A toy robot's hand closes its fingers against a fixed thumb. A child moves them, and they stay where they are put. Design the finger part; it serves both hands. Datum: the knuckle pin's axis.

- Pin: a coiled spring pin, 24 mm long and 2.2 mm across when free, held in two lugs of the palm with 2.05 mm holes. It must be fast in the fingers and rub in the lugs.
- The lugs' inner faces are 18 mm apart, and the lugs reach 4 mm ahead of the pin. Beyond the lugs the hand is about 23 mm wide.
- Behind the pin the palm has a wall at 5 mm. Below it a ledge slopes from 4 mm behind and 2.1 below the pin to 1.5 mm behind and 4 below, where the palm ends. This ledge must stop the fingers when open and when closed, about 40° apart.
- It should look like four bent fingers and hold a 15 g accessory.
- Needed: 200,000 a year.

Four separate fingers would mean four pivots for no more grip, so they are one block, moulded in ABS. It is symmetrical, and the same part fits left and right.

Between the lugs the block is 17.9 mm wide; in front of them it widens to four fingers at a pitch of 5.5 mm. Each finger has two joints, 10.5 and 11.5 mm long, with a 64° bend between them. I lay the bend like a roof, each joint sloping 32° from the parting, so both draw in one direction.

The fingers are over 6 mm thick as far as the bend, which would sink and cool slowly if solid. A 2.8 mm slot cores each one from the inside, where it hardly shows.

The tail is 6.6 mm thick and ends 3.3 mm behind the pin. Its lower corner strikes the palm's ledge when the fingers open. When they close, their underside meets the ledge's front edge, about 2.8 mm along the fingers from the pin. The 2.05 mm bore runs the full width and squeezes the spring pin; two slides meet in it.

CAD program (CadQuery, mm):

```python
"""Fingers."""

import math
import cadquery as cq

DRAFT = 1


def slope(degrees):
    return math.tan(math.radians(degrees))


def polar(start, length, degrees):
    return start[0] + length * math.cos(math.radians(degrees)), start[1] + length * math.sin(math.radians(degrees))


def prism(x0, x1, y0, y1, z0, z1, r, lean=DRAFT):
    """A drafted block with rounded corners: full size at z0, narrowing toward z1 by lean."""
    wide, long, inset = x1 - x0, y1 - y0, (z1 - z0) * slope(lean)
    start = cq.Sketch().rect(wide, long).vertices().fillet(r)
    end = cq.Sketch().rect(wide - 2 * inset, long - 2 * inset).vertices().fillet(r)
    return (
        cq.Workplane("XY", origin=((x0 + x1) / 2, (y0 + y1) / 2, z0))
        .placeSketch(start, end.moved(cq.Location(cq.Vector(0, 0, z1 - z0))))
        .loft(ruled=True)
    )


def bar(path, sizes, upright=()):
    """A finger-like bar along a path, with ten sides; sizes: width and thickness at each point; upright: the sections that stand along Z."""
    points, sections = [cq.Vector(*p) for p in path], []
    ways = [(b - a).normalized() for a, b in zip(points, points[1:])]
    for p, m, n, (wide, thick) in zip(points, ways[:1] + ways, ways + ways[-1:], sizes):
        along = m + n
        up = along.cross(cq.Vector(0, 0, 1)).cross(along).normalized()
        u, v = along.cross(up).normalized() * (wide / 2), up * (thick / along.Length)
        if len(sections) in upright:
            v = cq.Vector(0, 0, v.Length / up.z)
        flank, corner = 1 - min(1.2 / wide, 0.2), 1 - min(3 / wide, 0.55)
        half = [u, u * flank + v * 0.65, u * corner + v, u * -corner + v, u * -flank + v * 0.65]
        sections.append(cq.Wire.makePolygon([p + q for q in half] + [p - q for q in half], close=True))
    return cq.Workplane(obj=cq.Solid.makeLoft(sections, True))


KNUCKLE_HALF = 9
KNUCKLE_BORE_D = 2.05
FINGER_PITCH, FINGER_T, FINGER_BEND, FINGER_LENGTHS = 5.5, 6.6, 64, (10.5, 11.5)


def finger_block():
    """Four bent fingers in one, cored from inside. Origin on the knuckle's pin; drawn as a roof, so that both joints of each finger draw along Z."""
    rise, (near, far) = FINGER_BEND / 2, FINGER_LENGTHS

    def along(length):
        return polar((0, 0), -length, -rise)

    middle, wide = along(near), FINGER_PITCH + 0.8
    tip = polar(middle, -far, rise)
    roof = (
        cq.Workplane("YZ")
        .polyline([(5, -20), *((y, z + 1.9) for y, z in (along(2), middle, tip)), (-40, -20)])
        .close()
        .extrude(20, both=True)
    )
    fingers = bar(
        [(0, *along(length)) for length in (-3.3, 4.6, 6.8, 9.2)],
        [(2 * KNUCKLE_HALF - 0.1, FINGER_T)] * 2 + [(4 * FINGER_PITCH + 1.3, FINGER_T), (4 * FINGER_PITCH - 1, 2)],
        (1, 2, 3),
    )
    for k in (-1.5, -0.5, 0.5, 1.5):
        x = k * FINGER_PITCH
        path = [(x, *p) for p in (along(6.85), middle, polar(middle, 2 - far, rise), tip)]
        sizes = [(wide, FINGER_T - 0.4), (wide, FINGER_T - 0.2), (wide, FINGER_T - 1), (FINGER_PITCH - 0.6, FINGER_T - 3)]
        core = prism(x - 1.4, x + 1.4, tip[0] + 4.5, along(6.5 if abs(k) > 1 else 5)[0], -6, 10, r=0.8)
        fingers = fingers.union(bar(path, sizes, (0,))).cut(core.intersect(roof))
    return fingers


def make_fingers():
    pin = cq.Workplane("YZ").circle(KNUCKLE_BORE_D / 2).extrude(14, both=True)
    return finger_block().cut(pin)


result = make_fingers()
```
